The user sets a lantern's flame by turning a small knob between finger and thumb, often with wet or oily hands.

- It goes on a knurled spigot of 2.0 mm diameter and 2.0 mm length, chamfered by 0.3 mm at the tip. Behind the spigot is the 2.5 mm shaft, as a shoulder.
- It must pass 0.1 N·m both ways without slipping, and stay on for good.
- The tank's deck lies 17 mm below the shaft's axis, and fingertips need some of that space.
- It stands outdoors in rain, soot and kerosene.
- No sharp points.
- 50,000 a year, at the lowest cost.

A flat toothed disc is enough. One stroke of a compound die makes it from 1.52 mm DC01 steel, and tumbling and blackening finish it. A moulded or turned knob would add cost and do no more.

The disc is 14 mm across, so 0.1 N·m takes 14 N at the rim, shared by finger and thumb. It leaves 10 mm to the deck for the fingertips.

Fourteen teeth, about 0.8 mm deep, give grip to oily fingers. Their tips and roots are rounded to 0.75 mm, which keeps them kind to the skin and to the die.

The 1.92 mm hole is 0.08 mm smaller than the knurl, which bites into it as the knob is pressed up to the shoulder. The sheet's thickness lets the full part of the knurl engage, while the chamfered tip comes through.

The part in CadQuery (millimetres):

```python
"""Knob."""

from math import cos, radians, sin
import cadquery as cq

SPIGOT_D = 2
KNURL_PRESS = 0.08
KNOB_T = 1.52
KNOB_TEETH = (14, 7.4, 6, 0.75)
KNOB_HOLE = SPIGOT_D - KNURL_PRESS


def polar(r, angle):
    return (r * cos(radians(angle)), r * sin(radians(angle)))


def star(count, outer, inner, rounding):
    """Corners of a toothed disc, each with its radius."""
    return [(*polar(inner if k % 2 else outer, k * 180 / count), rounding) for k in range(2 * count)]


teeth = KNOB_TEETH
hole = KNOB_HOLE
t = KNOB_T

result = (
    cq.Workplane("XY")
    .polyline([c[:2] for c in star(*teeth)])
    .close()
    .extrude(t)
    .edges("|Z")
    .fillet(teeth[-1])
    .faces(">Z")
    .workplane(origin=(0, 0, t))
    .hole(hole)
)
```
